Two brackets carry the hook shaft under a cargo drone, guide the load's rings and serve as rear skids. 1,000 are needed a year, one design for left and right. Datum: the shaft's axis, x aft, y up.

- The belly is at y = 19, with M3 screws at x = ±13.5 (heads 5.7 mm).
- The 5 mm shaft runs in a bought bush, 7 mm outside and 3 mm long under a flange 11 mm across and 1 mm thick, pressed in from the outboard side.
- A hook 5 mm thick turns in the bracket's middle. Its finger lies at radii 9.5 to 14 mm, and its rounded tip swings from 61° forward of plumb to 39° aft.
- A ring of 2.5 mm wire, 12 mm inside, hangs across the finger. It must stay near plumb while the hook is shut, and be pushed off as the finger withdraws aft.
- Loads: 100 N on the ring, leaning 24° sideways, and 264 N forward on the shaft.
- Ground: y = -21.5 at x = 12, falling 2° toward the tail.

The hook needs a wall on each side, so the bracket is a fork: 13 mm wide, with a 6.4 mm slot below a 4 mm foot. The slot leaves 0.7 mm beside the hook and also admits the 5.7 mm screw heads. Both 3.3 mm cheeks are bored to 7 mm, so the bush can go into whichever is outboard.

Under the shaft the cheeks open into a throat. One edge, 45° forward, keeps the ring from running to the finger's tip. The other, 25° aft, strips it off when the finger swings past. Both edges reach past the finger's outer radius of 14 mm.

The aft edge runs on into a skid, from x = 12 to 54 along the ground. A window leaves it as a triangle of bars: 4.5 mm along the ground, about 5 mm on the slope and at least 7 mm in front.

The shaft's 264 N acts 15 mm below the foot. One cheek 36 mm long bears that at 6 MPa, so 6061 is ample. The outline suits milling from one side, and the slot is cut from below in a second set-up.

The part in CadQuery (millimetres):

```python
"""Hanger. About the hook shaft; x points aft and y up. Both cheeks are bored, so that one piece serves both sides: the outer one takes the bush."""

from math import cos, radians, sin
import cadquery as cq

ARM_T = 7
PLATE_T = 2.5
Z_BELLY = -ARM_T - PLATE_T
M3_CLEAR = 3.2
ROOT_V = 13.5
LEAD_IN = 0.3
FOOT_H = 4
BLOCK_FRONT = -100
BLOCK_BOTTOM = -45
BLOCK_FOOT = BLOCK_BOTTOM - 1
HOOK_Z = -28.5
BUSH_D = 7
HANGER_W, HANGER_L, LUG_R, HANGER_SLOT, HANGER_CORNER = 13, 36, 5.5, 6.4, 1.6
KEEPER_ANGLE, STRIPPER_ANGLE, THROAT_R = -45, 25, 16
SKID_TOE, SKID_HEEL, SKID_Z, SKID_TIP, SKID_BAR = 12, 54, -50, 5, 4.5  # the soles lie on the ground, 7 mm under the hooks, in one plane with the aircraft's front feet at BLOCK_FRONT, BLOCK_FOOT
SKID_SLOPE = (BLOCK_FOOT - SKID_Z) / (SKID_TOE - BLOCK_FRONT)


def polar(heading, u, v=0):
    """x, y of a point u out along a heading and v to its left."""
    a = radians(heading)
    return (u * cos(a) - v * sin(a), u * sin(a) + v * cos(a))


def hung(angle, r):
    """x aft, y up of a point r from the hook shaft, at an angle aft from plumb."""
    return polar(angle - 90, r)


HANGER_TOP, TOE_Y = Z_BELLY - HOOK_Z, SKID_Z - HOOK_Z
HEEL_Y = TOE_Y - (SKID_HEEL - SKID_TOE) * SKID_SLOPE
HANGER_CORNERS = [hung(STRIPPER_ANGLE, LUG_R), hung(STRIPPER_ANGLE, THROAT_R), (SKID_TOE, TOE_Y), (SKID_HEEL, HEEL_Y), (SKID_HEEL, HEEL_Y + SKID_TIP),
                  (HANGER_L / 2, HANGER_TOP - FOOT_H), (HANGER_L / 2, HANGER_TOP), (-HANGER_L / 2, HANGER_TOP), (-HANGER_L / 2, HANGER_TOP - FOOT_H),
                  hung(KEEPER_ANGLE, THROAT_R), hung(KEEPER_ANGLE, LUG_R)]


def hanger_blank():
    """Foot, throat and skid; the skid is a triangle of bars."""
    side = cq.Workplane("XY", origin=(0, 0, -HANGER_W / 2))
    window = (
        side.polyline([(SKID_TOE, TOE_Y), (SKID_HEEL + SKID_TIP, HEEL_Y), (SKID_TOE, HANGER_TOP)])
        .close()
        .offset2D(-SKID_BAR)
        .extrude(HANGER_W)
        .edges("|Z")
        .fillet(2 * HANGER_CORNER)
    )
    return (
        cq.Workplane("XY", origin=(0, 0, -HANGER_W / 2))
        .polyline(HANGER_CORNERS)
        .threePointArc((0, -LUG_R), HANGER_CORNERS[0])
        .close()
        .extrude(HANGER_W)
        .edges("|Z and (not >Y)")
        .fillet(HANGER_CORNER)
        .cut(window)
    )


under = HANGER_TOP - FOOT_H
bore = cq.Workplane("XY", origin=(0, 0, -HANGER_W / 2)).circle(BUSH_D / 2).extrude(HANGER_W)
slot = cq.Workplane("XY", origin=(0, under - SKID_HEEL / 2, 0)).box(3 * SKID_HEEL, SKID_HEEL, HANGER_SLOT)
screws = (
    cq.Workplane("XZ", origin=(0, under, 0))
    .pushPoints([(-ROOT_V, 0), (ROOT_V, 0)])
    .circle(M3_CLEAR / 2)
    .extrude(-FOOT_H)
)

hanger = (
    hanger_blank()
    .cut(bore)
    .edges("%CIRCLE")
    .filter(lambda e: abs(e.radius() - BUSH_D / 2) < 0.01)
    .chamfer(LEAD_IN)
    .cut(slot)
    .cut(screws)
)

result = hanger
```
